Design the pinion that hangs from a vertical servomotor and drives a robot's base. Depths count down from the motor's mounting face.

The motor shaft has a shoulder at 6 mm, a ground seat of 25 mm diameter and 9 mm length below it, then a 16-tooth spline, 23.85 mm over the teeth, ending at 36 mm. An M8 thread runs 19 mm up its centre.

The mating wheel has module 2, 79 teeth, 20° pressure angle, and lies 100 mm off the motor's axis, from 76 to 92 mm deep. It runs in oil. A 48 mm lip seal sits at 8 to 16 mm and must run on the pinion; it is already in place when motor and pinion are lowered in together. Below it the hole is 52 mm wide down to 28 mm, then 58 mm wide down to 108 mm.

Peak torque is 10 N m, top speed 4,500 rpm. Yearly number: 1,200.

Seal and wheel settle most of this shape. The 100 mm centre distance leaves 21 teeth, 46 mm over the tips. That is less than the 48 mm shank, so the teeth pass the fitted seal.

The teeth are 18 mm wide and overlap the wheel by 1 mm at each end. The peak force is 10 / 0.021 = 476 N, or about 45 MPa at the tooth root over the wheel's 16 mm. Behind them the neck narrows to 34 mm, below the 37 mm root circle, so the hob can run out.

The top is a socket: a ground 25 mm bore centres the pinion, and a spline only transmits torque. The socket is blind, so the spline is cut with a rotary broach; the pilot hole runs 5 mm deeper for the chips. An M8 screw through the 9 mm centre hole draws the pinion against the motor's shoulder.

I turn and hob it from 16MnCr5 and case harden it for the fast mesh. The centring bore, seal track and seat face are then ground in one holding, so they run true together.

The model, in build123d:

```python
"""Pinion of the robot's base axis, A1. z points up from its lower end, which lies 93 mm below the motor's mounting face; its top, at z = 87, meets the motor's shoulder."""

import math
from typing import NamedTuple
from build123d import *

MIDDLE = [(0, 0)]


def polar(radius, angle):
    return radius * math.cos(math.radians(angle)), radius * math.sin(math.radians(angle))


class Motor(NamedTuple):
    """A servomotor. ends: how far flange, stator, brake and resolver reach behind the mounting face."""
    frame: float
    notch: float
    pilot: float
    pilot_h: float
    circle: float
    screw: float
    ends: tuple
    cap: float
    rotor: float
    journal: float
    shoulder: float
    shaft: float
    shaft_end: float


LEAD = 0.5  # lead-in chamfer
CLEAR = {3: 3.4, 4: 4.5, 5: 5.5, 6: 6.6, 8: 9, 10: 11}
LARGE = Motor(122, 43, 110, 3.5, 145, 8, (12, 88, 124, 172), 100, 64, 30, 6, 24, 36)
SPLINE_TEETH = 16
SPLINE_DEPTH = 1.2
CENTRING_D = 25
CENTRING_L = 9
A1_MODULE, A1_TEETH = 2, (21, 79)
A4_MODULE = 1
BACKLASH = {A1_MODULE: 0.08, A4_MODULE: 0.06}  # off each wheel's teeth
A1_PINION_L, A1_PINION_W, A1_PINION_SHANK, A1_PINION_NECK, A1_PINION_SOCKET = 87, 18, 48, 34, 36
CUT = Mode.SUBTRACT


def outline(plane, points, radius=0):
    with BuildSketch(plane) as sketch:
        Polygon(*(points if sum(a[0] * b[1] - a[1] * b[0] for a, b in zip(points, [*points[1:], points[0]])) > 0 else points[::-1]), align=None)
        if radius:
            fillet(sketch.vertices(), radius)
    return sketch.sketch


def circles(plane, d, spots=MIDDLE):
    with BuildSketch(plane) as sketch:
        with Locations(*spots):
            Circle(d / 2)
    return sketch.sketch


def turned(profile, plane=Plane.XY, mode=Mode.ADD):
    """Revolves corners (diameter, height) or (diameter, height, fillet) about the plane's normal."""
    with BuildSketch(Plane(plane.origin, plane.x_dir, -plane.y_dir)) as half:
        add(outline(Plane.XY, [(p[0] / 2, p[1]) for p in profile]))
        for d, h, radius in (p for p in profile if len(p) == 3):
            fillet(half.vertices().sort_by_distance((d / 2, h, 0))[0], radius)
    revolve(half.sketch, Axis(plane.origin, plane.z_dir), mode=mode)


def through(spots, d):
    with Locations(*spots):
        Hole(d / 2)


def spur(module, teeth, plane=Plane.XY):
    """Involute teeth of 20 degrees, one of them on +x."""
    pitch, pressure = module * teeth / 2, math.radians(20)
    base, root, tip = pitch * math.cos(pressure), pitch - 1.25 * module, pitch + module
    start = max(base, root)
    radii = [start + (tip - start) * f for f in (0, 0.15, 0.4, 0.7, 1)]

    def half(r):
        roll = math.acos(min(base / r, 1))
        return math.degrees((math.pi * module / 2 - BACKLASH[module]) / (2 * pitch) + math.tan(pressure) - pressure - math.tan(roll) + roll)

    edges, step = [], 360 / teeth
    for a in (k * step for k in range(teeth)):
        for side in (-1, 1):
            edges.append(Edge.make_spline([Vector(polar(r, a + side * half(r))) for r in radii]))
            if root < base:
                edges.append(Edge.make_line(polar(root, a + side * half(base)), polar(base, a + side * half(base))))
        edges.append(Edge.make_three_point_arc(*(polar(tip, a + side * half(tip)) for side in (-1, 0, 1))))
        edges.append(Edge.make_three_point_arc(*(polar(root, a + turn) for turn in (half(start), step / 2, step - half(start)))))
    return plane * Face(Wire(edges))


def spline_corners(d):
    step, root = 360 / SPLINE_TEETH, d / 2 - SPLINE_DEPTH
    return [polar(r, (k + f) * step) for k in range(SPLINE_TEETH) for r, f in ((root, -0.35), (d / 2, -0.15), (d / 2, 0.15), (root, 0.35))]


def spline(plane, d):
    return outline(plane, spline_corners(d))


A1_PINION_OUTSIDE = [(A1_PINION_NECK, A1_PINION_W), (A1_PINION_NECK, A1_PINION_L - 44), (A1_PINION_SHANK, A1_PINION_L - 30), (A1_PINION_SHANK, A1_PINION_L - LEAD), (A1_PINION_SHANK - 2 * LEAD, A1_PINION_L)]
A1_PINION_PILOT, A1_PINION_SPLINE_L = 21.5, 31

top = Plane.XY.offset(A1_PINION_L)
with BuildPart() as part:
    extrude(spur(A1_MODULE, A1_TEETH[0]), A1_PINION_W, dir=(0, 0, 1))
    turned([(0, A1_PINION_W), *A1_PINION_OUTSIDE, (0, A1_PINION_L)])
    extrude(circles(top, A1_PINION_PILOT), -A1_PINION_SOCKET, mode=CUT)
    extrude(spline(top, LARGE.shaft), -A1_PINION_SPLINE_L, mode=CUT)
    extrude(circles(top, CENTRING_D), -CENTRING_L - 1, mode=CUT)
    through(MIDDLE, CLEAR[8])

result = part.part
```
